Two sealed batteries stand end to end across a lift cart, on a flat steel bed 472 mm wide and 244 mm deep, and must be kept from sliding sideways. Each is 197 mm long, 165 mm wide and 170 mm high, and weighs 13 kg; their centres lie 98.75 mm to either side of the middle. A strap goes over each from front to back, with feet that end 112.5 mm from the battery's middle and are screwed down to the bed 101.5 mm from it. Screw heads on the bed begin 211 mm to either side. Both front corners of the bed are notched for cables, 34 mm wide and 21 mm deep. The batteries vary by a millimetre or two, and jolts reach 1 g. Make provision for 40 carts a year.

The bed carries the weight, so the tray only has to stop sliding. It is one piece of 2 mm aluminium 5052-H32, laser-cut, with a 25 mm lip bent up at each end. This alloy bends well at a 2 mm inner radius.

At 1 g both batteries push on one lip with 26 × 9.81 = 255 N. At 15 mm above the bed that is 3.8 N m, or about 25 MPa along the lip's 226 mm.

Inside, the lips stand 402.5 mm apart. That leaves 4 mm at each end for foam, which takes up the batteries' tolerance. Outside, the tray is 406.5 mm long and stays nearly 8 mm from the screw heads. At the notches only its bends overhang the bed, by 1.25 mm at each end.

Its 226 mm depth reaches under the straps' feet. Four 5.5 mm holes let the straps' own screws hold the tray, so it needs none of its own.

CAD program (build123d, mm):

```python
"""Battery tray."""

from typing import NamedTuple
from build123d import *

DECK_TOP = 260
WEIGHT_T = 20
WEIGHTS = 10
BED_TOP = DECK_TOP + (WEIGHTS + 1) * WEIGHT_T
BATTERY = (197, 165, 170)
BATTERY_X = 98.75
BATTERY_Y = 127
TRAY_T = 2
TRAY_L = 226
TRAY_LIP = 25
PAD_T = 6
PAD_SQUEEZE = 2
PAD_GAP = PAD_T - PAD_SQUEEZE
TRAY_HALF = BATTERY_X + BATTERY[0] / 2 + PAD_GAP + TRAY_T
CLEARANCE = {3: 3.4, 4: 4.5, 5: 5.5, 6: 6.6, 8: 9, 10: 11, 12: 13.5}
COUNTERBORE = {6: 11, 8: 15, 10: 18}
SUNK = "ISO10642"
BUTTON = "ISO7380"
SUNK_SEAT = 2.26
UP = (0, 0, 1)
RIGHT = (1, 0, 0)
FRONT = (0, 1, 0)
HANDS = (1, -1)  # right, left
HIGH = (Align.CENTER, Align.CENTER, Align.MAX)


def facing(point, way):
    """A place at the point whose z axis looks that way."""
    return Plane(point, x_dir=FRONT if way[0] else RIGHT, z_dir=way).location


TRAY = Pos(0, BATTERY_Y, BED_TOP)
BATTERIES = [Pos(hand * BATTERY_X, BATTERY_Y, BED_TOP + TRAY_T) for hand in HANDS]
STRAPS = [battery * Rot(0, 0, 90) for battery in BATTERIES]


class Screws(NamedTuple):
    """Screws of one job. A seat lies on the outer face with z looking out; grip is the way from there to the tapped piece.

    They go in with threadlocker.
    """
    kind: str
    d: int
    length: int
    grip: float
    seats: list
    sunk: float = 0


def seats(points, way, on=(Location(),)):
    return [place * facing(point, way) for place in on for point in points]


STRAP_SCREWS = Screws(BUTTON, 5, 16, 2 * TRAY_T, seats([(hand * (BATTERY[1] / 2 + 19), 0, TRAY_T) for hand in HANDS], UP, STRAPS))


def outline(*corners):
    """A face through corners (u, v) or (u, v, radius)."""
    with BuildSketch(mode=Mode.PRIVATE) as sketch:
        Polygon(*[corner[:2] for corner in corners], align=None)
        for u, v, radius in [corner for corner in corners if len(corner) == 3]:
            fillet(sketch.vertices().sort_by_distance((u, v, 0))[0], radius)
    return sketch.sketch


def mirrored(*corners):
    """The corners of a symmetric outline, from those of its right half."""
    return [*corners, *[(-corner[0], *corner[1:]) for corner in reversed(corners)]]


def profile(*corners):
    """An upright face through corners (x, z), to be revolved about z or extruded along y."""
    return Plane.XZ * outline(*corners)


def local(home, places):
    """Places of the product as the piece at home sees them."""
    return [home.inverse() * place for place in places]


def drill(places, d, depth, lead_in=0):
    with Locations(*places):
        Cylinder(d / 2, depth, align=HIGH, mode=Mode.SUBTRACT)
        if lead_in:
            Cone(d / 2, d / 2 + lead_in, lead_in, align=HIGH, mode=Mode.SUBTRACT)


def countersink(places, d):
    with Locations(*places):
        Cone(d / 2, SUNK_SEAT * d / 2, (SUNK_SEAT - 1) * d / 2, align=HIGH, mode=Mode.SUBTRACT)


def clearance_holes(home, *jobs):
    """Through holes for these screws, countersunk or counterbored for their heads."""
    for job in jobs:
        places = local(home, job.seats)
        drill(places, CLEARANCE[job.d], job.grip)
        if job.kind == SUNK:
            countersink(places, job.d)
        if job.sunk:
            drill(places, COUNTERBORE[job.d], job.sunk)


half, t = TRAY_HALF, TRAY_T
with BuildPart() as tray:
    extrude(profile(*mirrored((half, 0, 2 * t), (half, TRAY_LIP), (half - t, TRAY_LIP), (half - t, t, t))), TRAY_L / 2, both=True)
    clearance_holes(TRAY, STRAP_SCREWS)

result = tray.part
```
